Batteries in a small tracked machine must stay put on rough ground. Each row of two is held down by one of these across the top.

- A row is 456 mm long and 120 mm wide, with a flat top, and weighs 26 kg.
- M8 threaded rods rise at each end of the row, 472 mm apart on its centre line, and take nuts on top.
- The battery terminals and their copper links come within 28 mm of the centre line, on one side.
- The row may jolt upward with twice its weight.
- The lids are plastic and must not be dented.
- Batteries are changed with hand tools.
- 240 a year.

The bar has to be stiff over 472 mm yet narrow enough to keep away from live terminals. A 30 x 15 x 3 steel channel does both. It lies with its flat back on the lids, which spreads the pressure, and its legs stand up as stiffeners. Its edge is 13 mm from the nearest link, and powder coating covers the steel.

A jolt of twice the weight is 26 × 9.81 × 2 = 510 N. Spread along the bar, that gives 510 × 472 / 8 = 30 N m, about 96 MPa at the tips of the legs. Mild steel S235 is enough.

It is sawn to 496 mm, which leaves 12 mm beyond each rod. Two 9 mm holes, 472 mm apart, pass the rods. The nuts sit between the legs, on the channel's back.

The part in CadQuery (millimetres):

```python
"""Clamp bar."""

import cadquery as cq

SIDES = (-1, 1)
M8_HOLE = 9
BATTERY = (224, 120, 175)
BATTERY_GAP = 8
TRAY_LENGTH = 496
ROD_PITCH = 2 * (BATTERY[0] + BATTERY_GAP) + 8  # the M8 rods are also the batteries' end stops
CLAMP_BAR = (30, 15, 3)


def channel_section(size):
    """A channel with its back on the x axis."""
    w, h, wall = size
    inner = w / 2 - wall
    return (
        cq.Workplane("XY")
        .polyline([
            (-w / 2, 0),
            (w / 2, 0),
            (w / 2, h),
            (inner, h),
            (inner, wall),
            (-inner, wall),
            (-inner, h),
            (-w / 2, h),
        ])
        .close()
    )


bar = channel_section(CLAMP_BAR).extrude(TRAY_LENGTH / 2, both=True)
holes = (
    cq.Workplane("XZ")
    .pushPoints([(0, a * ROD_PITCH / 2) for a in SIDES])
    .circle(M8_HOLE / 2)
    .extrude(CLAMP_BAR[1], both=True)
)

result = bar.cut(holes)
```
